The head closes the top of a hand grease pump and carries its lever linkage. Heights are from its lower face; the hose leaves at the front.

- Tube nipple: male M42x1.5, 14 mm long, with a 34 x 2 O-ring on its end face.
- Guide bush, from below: 22 mm shoulder seated at 33.5 mm, M18x1 above it, then a 17 mm nose up to 45 mm.
- Rod: 12 mm; 12 x 3 O-ring above the bush, 18 x 3.5 mm scraper at the top.
- Hose: G1/4 stud, 20.6 mm washer, at 26 mm.
- Swing link: two 2 mm walls, 7 mm apart, astride the centre plane. They rock on a 10.95 mm pin, 19 mm behind the rod's axis at 45.5 mm.
- That pin belongs to a side handle and ends in M8x1, 8.25 mm off centre.
- Loads: 60 bar; link pressing down with 4.35 + 0.27 = 4.6 kN; 250 N across the handle, 87.5 mm off centre.
- Unscrewed by spanner for service.
- 2,000 yearly, used outdoors.

Seal and bush must share the rod's axis, so I turn their seats and both main threads in one chucking. The scraper's seat is turned from the other end. Free-cutting steel suits this much boring and threading; zinc plating protects it outdoors. The body is 54 mm across and 54 mm high.

The nipple's O-ring sits in a 1.55 mm deep recess, which squeezes its 2 mm cord by 22%. It lies beyond the thread, so grease under pressure does not reach the thread. A 3 mm relief lets the nipple screw fully home.

At the back, a milled step and a 5 mm slot leave two supports for the handle's pin. A 6.5 mm lug fits between the link's walls and takes their force: 4600 N / (6.5 × 10.95 mm²) = 65 MPa. The cheek beyond the slot holds the M8x1 thread and, with the lug, keeps the handle from tilting.

The outlet opens into the 22 mm chamber around the bush, and a 22 mm spot face seats the hose's washer. Two flats, 50 mm apart, take the spanner.

CAD program (build123d, mm):

```python
"""Head."""

from build123d import *

EDGE = 0.5  # edge break
M8 = 8
BORE = 32
NIPPLE_D = 42
NIPPLE_L = 14
COARSE_RELIEF = 3
GUIDE_NOSE = 11.5
GUIDE_THREAD = 18
HEAD_D = 54
HEAD_H = 54
HEAD_CHAMFER = 4
HEAD_FLATS, HEAD_FLAT_H = 50, 19
STEP_Y, STEP_Z, STEP_R = 10, 35.5, 5.5
LUG_W, SLOT_W, SLOT_Y = 6.5, 5, 8.7  # a lug inside the swing link and the cheek beyond it carry the handle
PIVOT_Y, PIVOT_Z, PIVOT_D = 19, 45.5, 11
SOCKET_RELIEF_D = 42.4
CHAMBER_D = 22
CHAMBER_L = 33.5
HEAD_RECESS_D = 38
HEAD_RECESS = 1.55
ROD_GLAND_D = 17
ROD_GLAND_W = 4
GUIDE_TAPPED = 8.5
STEM_HOLE = 12.5
SCRAPER_D = 18
SCRAPER_H = 3.5
G14 = 13.16
OUTLET_Y = 24
OUTLET_Z = 26
OUTLET_SEAT = 22
SUB = Mode.SUBTRACT
ROD_GLAND_Z = CHAMBER_L + GUIDE_NOSE


def barrel(d, z0, z1, mode=Mode.ADD):
    with Locations((0, 0, (z0 + z1) / 2)):
        Cylinder(d / 2, z1 - z0, mode=mode)


def turned(*points, mode=Mode.ADD):
    """A revolved outline of (diameter, z) corners."""
    with BuildSketch(Plane.XZ) as outline:
        Polygon(*[(d / 2, z) for d, z in points], align=None)
    revolve(outline.sketch, Axis.Z, mode=mode)


def groove(d0, d1, z, width):
    turned((d0, z), (d1, z), (d1, z + width), (d0, z + width), mode=SUB)


def cross_hole(d, start, way, depth):
    with Locations(Plane(start, z_dir=way)):
        Cylinder(d / 2, depth, align=(Align.CENTER, Align.CENTER, Align.MIN), mode=SUB)


def rims(part, *places):
    """The round edges at these (diameter, z)."""
    return [e for e in part.edges().filter_by(GeomType.CIRCLE) for d, z in places if abs(e.radius - d / 2) + abs(e.arc_center.Z - z) < 1e-4]


with BuildPart() as head:
    barrel(HEAD_D, 0, HEAD_H)
    chamfer(rims(head, (HEAD_D, HEAD_H)), HEAD_CHAMFER)
    for d, depth in ((NIPPLE_D, NIPPLE_L), (HEAD_RECESS_D, NIPPLE_L + HEAD_RECESS), (CHAMBER_D, CHAMBER_L),
                     (GUIDE_THREAD, CHAMBER_L + GUIDE_TAPPED), (ROD_GLAND_D, ROD_GLAND_Z + ROD_GLAND_W), (STEM_HOLE, HEAD_H)):
        barrel(d, 0, depth, SUB)
    barrel(SCRAPER_D, HEAD_H - SCRAPER_H, HEAD_H, SUB)
    chamfer(rims(head, (HEAD_D, 0), (NIPPLE_D, 0)), EDGE)
    groove(BORE, SOCKET_RELIEF_D, NIPPLE_L - COARSE_RELIEF, COARSE_RELIEF)
    # a step and a slot leave the lug and the cheek
    with BuildSketch(Plane.YZ.offset(-LUG_W / 2 - HEAD_D)):
        with Locations((-STEP_Y, STEP_Z)):
            RectangleRounded(HEAD_D, HEAD_H, STEP_R, align=(Align.MAX, Align.MIN))
    extrude(amount=HEAD_D, mode=SUB)
    with BuildSketch(Plane.XY.offset(STEP_Z)), Locations(((LUG_W + SLOT_W) / 2, -SLOT_Y - HEAD_D / 2)):
        SlotOverall(HEAD_D, SLOT_W, rotation=90)
    extrude(amount=HEAD_H, mode=SUB)
    with GridLocations(HEAD_FLATS + HEAD_D, 0, 2, 1):
        Box(HEAD_D, HEAD_D, 2 * HEAD_FLAT_H, mode=SUB)
    cross_hole(PIVOT_D, (-LUG_W, -PIVOT_Y, PIVOT_Z), (1, 0, 0), 2 * LUG_W)
    cross_hole(M8, (0, -PIVOT_Y, PIVOT_Z), (1, 0, 0), HEAD_D)
    cross_hole(G14, (0, 0, OUTLET_Z), (0, 1, 0), HEAD_D)
    cross_hole(OUTLET_SEAT, (0, OUTLET_Y, OUTLET_Z), (0, 1, 0), HEAD_D)

result = head.part
```
